- Closes the dry motor box of a pool robot; carries its pump and control board. 5,000 a year.
- Datum: box flange, pump axis; x along the box, z up.
- Flange 286 x 130 mm, O-ring line 257 x 104. M4 screws at (±40, ±59.5), (±115, ±59.5), (±137, ±25).
- Pump, 1.5 kg with its cap: cap 84 mm across, top face at z 18, neck 30 mm rising through the lid, O-ring round it. Four 4.2 mm screws on a 74 mm circle.
- Board: top at z -2, screws at x 113 and 46, y ±35.
- Pump duct: four 3.5 mm screws on a 100 mm circle, at z 22.
- Power inlet: M16 at (-78, -26), with a 19 mm washer. Its 7 mm lead leaves at z 23 towards -x and must stay off the impeller.
- Room above: to z 40.
- 0.25 bar outside, water at 35 °C.

A leak ends the machine, so the lid has one flat sealing face and few holes through it. Inside the seal only the pump's neck and the power inlet pass, each with its own ring. The twelve flange screws lie outside the O-ring, at most 80 mm apart. All other screw holes are blind.

PBT-GF30 is stiff and does not swell, so the face stays flat. Walls are 4 mm. Over the 87 mm between the dome's sides, 0.25 bar gives 0.5 x 0.025 x 87² / 4² = about 6 MPa, and the pressure pushes the lid onto its seal.

A dome rises to z 22 over pump and board. The pump's cap bears against its underside, and bosses outside take the cap's screws. The board hangs on four posts from the dome.

The end without a dome is a flat deck, stiffened by three ribs 7 mm high. A fork there takes the supply lead 44 mm beyond its inlet, to lead it away from the impeller. Its slot is open at the top, so that it draws upward; at 7 mm, as wide as the lead, it would let the lead lift out and reach the impeller. So the slot is 6 mm wide, and 6.2 mm at its mouth: the lead is pressed in, and pinched all the way up.

Everything draws up or down, so the mould parts on the sealing face without slides.

CAD program (FreeCAD, mm):

```python
"""Box lid. Its sealing face, z 0 in the brief, lies at z = 150 here."""

import math
import FreeCAD as App
import Part
from FreeCAD import Vector

DRAFT = 1
LEAST_DRAFT = 0.6
UP = Vector(0, 0, 1)
DOWN = Vector(0, 0, -1)
SIGNS = (1, -1)
PILOT = {2.2: 1.7, 2.9: 2.3, 3.5: 2.8, 4.2: 3.3}  # holes for thread-forming screws
CLEAR = {2.2: 2.5, 2.9: 3.3, 3.5: 4, 4: 4.5, 4.2: 4.7, 5: 5.5, 6: 6.6}
BOX_Z = (61.2, 150)
BOX_FLANGE = (143, 65)
BOX_SCREWS = [(sx * x, sy * y) for x, y in ((40, 59.5), (115, 59.5), (137, 25)) for sx in SIGNS for sy in SIGNS]
DECK_Z, DOME_X, DOME_HALF, DOME_Z = 154, (-52, 124), 47.5, 172
CAP_NECK_D = 30
CAP_PCD = 74
DUCT_FOOT_R = 50
GLAND_AT = (-78, -26)
GLAND_THREAD = 16
GLAND_RECESS = (20.4, 1)
BOOT = (32, 19)
FORK_X = -122
BOARD_AT = (78, 0, 148)
BOARD_HOLES = [(x, s * 35) for x in (35, -32) for s in SIGNS]
LEAD_D = 7
LEAD_PINCH = 1  # the fork's slot is narrower than the lead by this


def tan(degrees):
    return math.tan(math.radians(degrees))


def polar(radius, degrees):
    return radius * math.cos(math.radians(degrees)), radius * math.sin(math.radians(degrees))


def peg(origin, way, d, length, draft=0):
    """A round boss or hole, d across at its origin, that narrows along way by its draft."""
    if draft:
        return Part.makeCone(d / 2, d / 2 - length * tan(draft), length, Vector(*origin), way)
    return Part.makeCylinder(d / 2, length, Vector(*origin), way)


def pilot(origin, way, screw, depth):
    """The cored hole for a thread-forming screw, at its size halfway down."""
    return peg(origin, way, PILOT[screw] + depth * tan(LEAST_DRAFT), depth, LEAST_DRAFT)


def rounded(z, half_x, half_y, radius, x=0, y=0):
    corners = [Vector(x + sx * (half_x - radius), y + sy * (half_y - radius), z) for sx, sy in ((1, 1), (-1, 1), (-1, -1), (1, -1))]
    if not radius:
        return Part.makePolygon(corners + corners[:1])
    arcs = [Part.makeCircle(radius, c, UP, 90 * k, 90 * k + 90) for k, c in enumerate(corners)]
    edges = []
    for k, arc in enumerate(arcs):
        following = arcs[(k + 1) % 4]
        edges += [arc, Part.makeLine(arc.valueAt(arc.LastParameter), following.valueAt(following.FirstParameter))]
    return Part.Wire(edges)


def drafted(z0, z1, half_x, half_y, radius=0, draft=DRAFT, x=0, y=0):
    """A block with round corners, of these half sizes at z0, that narrows toward z1 by its draft."""
    less = abs(z1 - z0) * tan(draft)
    return Part.makeLoft([rounded(z0, half_x, half_y, radius, x, y), rounded(z1, half_x - less, half_y - less, radius and radius - less, x, y)], True, True)


CAP_SCREWS = [polar(CAP_PCD / 2, 90 * k) for k in range(4)]
DUCT_SCREWS = [polar(DUCT_FOOT_R, 90 * k + 45) for k in range(4)]
BOARD_SCREWS = [(BOARD_AT[0] + x, y) for x, y in BOARD_HOLES]


def dome_form(less):
    return drafted(BOX_Z[1] - (1 if less else 0), DOME_Z - less, (DOME_X[1] - DOME_X[0]) / 2 - less, DOME_HALF - less, 12 - less, DRAFT, x=sum(DOME_X) / 2)


wall = DECK_Z - BOX_Z[1]
lid = drafted(BOX_Z[1], DECK_Z, *BOX_FLANGE, 14, 2)
lid = lid.fuse(dome_form(0)).removeSplitter()
lid = lid.fuse([peg((*p, DOME_Z - 1), UP, 9.6, 11.5, DRAFT) for p in CAP_SCREWS])
lid = lid.fuse([drafted(DECK_Z, DECK_Z + 7, 37, 1.3, 0, DRAFT, -87, y) for y in (-44, 10, 44)])

# A fork that holds the supply lead away from the impeller; its slot pinches the lead
lead = DECK_Z + BOOT[1]
wide = LEAD_D - LEAD_PINCH
mouth = wide / 2 + 8 * tan(DRAFT)
left, bottom, right, top_right, top_left = [
    Vector(FORK_X - 2, GLAND_AT[1] + y, lead + z)
    for y, z in ((-wide / 2, 0), (0, -wide / 2), (wide / 2, 0), (mouth, 8), (-mouth, 8))
]
slot = Part.Face(Part.Wire([
    Part.Arc(left, bottom, right).toShape(),
    Part.makeLine(right, top_right),
    Part.makeLine(top_right, top_left),
    Part.makeLine(top_left, left),
])).extrude(Vector(4, 0, 0))
fork = drafted(DECK_Z, lead + 7, 1.5, 8, 0, LEAST_DRAFT, FORK_X, GLAND_AT[1]).cut(slot)
lid = lid.fuse(fork).removeSplitter()

lid = lid.cut(dome_form(wall))
lid = lid.fuse([peg((*p, DOME_Z - wall), DOWN, 7.6, 9, DRAFT) for p in DUCT_SCREWS])
lid = lid.fuse([peg((*p, BOARD_AT[2]), UP, 6, DOME_Z - wall - BOARD_AT[2], -LEAST_DRAFT) for p in BOARD_SCREWS])
lid = lid.removeSplitter()

holes = [peg((*p, BOX_Z[1]), UP, CLEAR[4], 5) for p in BOX_SCREWS]
holes += [pilot((*p, DOME_Z - wall), UP, 4.2, 12) for p in CAP_SCREWS]
holes += [pilot((*p, DOME_Z), DOWN, 3.5, 11) for p in DUCT_SCREWS]
holes += [pilot((*p, BOARD_AT[2]), UP, 2.9, 16) for p in BOARD_SCREWS]
holes += [peg((0, 0, DOME_Z + 1), DOWN, CAP_NECK_D + 0.2, 6, -DRAFT), peg((*GLAND_AT, DECK_Z), DOWN, GLAND_THREAD + 0.2, 5, -DRAFT), peg((*GLAND_AT, DECK_Z), DOWN, *GLAND_RECESS)]
lid = lid.cut(holes).removeSplitter()

result = lid
Part.show(result)
```
